Needed: 1,500 covers a year for the dust bin of a floor cleaning robot. Staff take the cover off by hand, often with gloves, to change the bag. Heights are from the bin's rim.

- Bin: the rim is 96 × 182 mm outside, with three corners of 10 mm radius and one of 44 mm. The wall is 2.5 mm thick and leans inward by 0.6 degrees going down.
- Inside: the dust bag reaches up to 10 mm below the rim.
- Above: the ribs of the machine's own lid are 26 mm over the rim.
- The bin is lifted out through a hatch that clears its outline by little more than 1 mm at the large corner.
- Suction in the bin draws the cover down, with up to 15 kPa when the air path is blocked.
- Dry dust; it may be dropped on a hard floor.

Suction already pulls the cover down, so it needs no latch or hinge: it lies on the rim. The plate is 2.5 mm thick and follows the rim exactly, because any overhang would catch in the hatch. Under it a skirt, 8 mm deep, centres it with 0.5 mm of play on each side and stays 2 mm above the bag.

A closer fit would be too small. Play of 0.2 mm on each side leaves 0.4 mm over the 177 mm length inside the bin, while a polypropylene moulding of that length can vary by about ±0.5 mm, so some covers would jam. With 0.5 mm on each side, the longest cover still has 0.5 mm left for the bin's own variation; the plate can shift by 0.5 mm at most towards the large corner, and still clears the hatch.

I choose polypropylene, injection moulded. It survives a fall, and it is soft enough to settle on the rim as the air draws it down.

That softness has a price. At 15 kPa the plate sees about 0.6 × 0.015 × 96² / 2.5² = 13 MPa, which is safe, but its middle will sink by several millimetres. Whether the rim stays tight is to be tested.

The grip is an upright fin, 70 mm long and 14 mm high. Its top is 16.5 mm above the rim, clear of the machine's lid, and a gloved hand can pinch it.

CAD program (FreeCAD, mm):

```python
"""Bin lid. It lies on the rim, and the suction draws it down. Heights here run from the floor under the machine: the bin's rim is at z = 655."""

import math

import FreeCAD as App
import Part
from FreeCAD import Vector

DRAFT = 1
SHEET = 2
DECK_Z = 493
DECK_TOP = DECK_Z + SHEET
BIN = ((54, 150), (-10, 172), (DECK_TOP, 655))


def outline(z, x, y, radii):
    """A wire round a rectangle over two spans, with a radius for each corner, anticlockwise from (x[0], y[0])."""
    r0, r1, r2, r3 = radii
    centres = [
        (x[0] + r0, y[0] + r0),
        (x[1] - r1, y[0] + r1),
        (x[1] - r2, y[1] - r2),
        (x[0] + r3, y[1] - r3),
    ]
    arcs = [
        Part.makeCircle(r, Vector(u, v, z), Vector(0, 0, 1), 180 + 90 * i, 270 + 90 * i)
        for i, (r, (u, v)) in enumerate(zip(radii, centres))
    ]
    edges = []
    for arc, following in zip(arcs, arcs[1:] + arcs[:1]):
        edges += [arc, Part.makeLine(arc.Vertexes[-1].Point, following.Vertexes[0].Point)]
    return Part.Wire(edges)


def centred(z, size, radius, grow=0, middle=(0, 0)):
    x, y = [(m - s / 2 - grow, m + s / 2 + grow) for m, s in zip(middle, size)]
    return outline(z, x, y, [radius + grow] * 4)


def drafted(section, z, grow, length, angle=DRAFT):
    """Lofts section(z, grow) along z, narrowing by a draft angle."""
    taper = abs(length) * math.tan(math.radians(angle))
    return Part.makeLoft([section(z, grow), section(z + length, grow - taper)], True, True)


def bin_outline(z, g):
    """The bin's plan at its top, grown by g."""
    (x0, x1), (y0, y1) = BIN[:2]
    return outline(z, (x0 - g, x1 + g), (y0 - g, y1 + g), (10 + g, 10 + g, 44 + g, 10 + g))


def rib_outline(z, g):
    return centred(z, (2.2, 70), 0.8, g, middle=(sum(BIN[0]) / 2, 80))


BIN_WALL = 2.5

top = BIN[2][1]
plate = Part.Face(bin_outline(top, 0)).extrude(Vector(0, 0, BIN_WALL))
skirt = drafted(bin_outline, top, -BIN_WALL - 0.5, -8)  # the skirt has 0.5 of play on each side, since mouldings vary
hollow = drafted(bin_outline, top, -BIN_WALL - 2.4, -8, -DRAFT)
rib = drafted(rib_outline, top + BIN_WALL, 0, 14)
lid = plate.fuse(skirt).cut(hollow).fuse(rib).removeSplitter()

result = lid
Part.show(result)
```
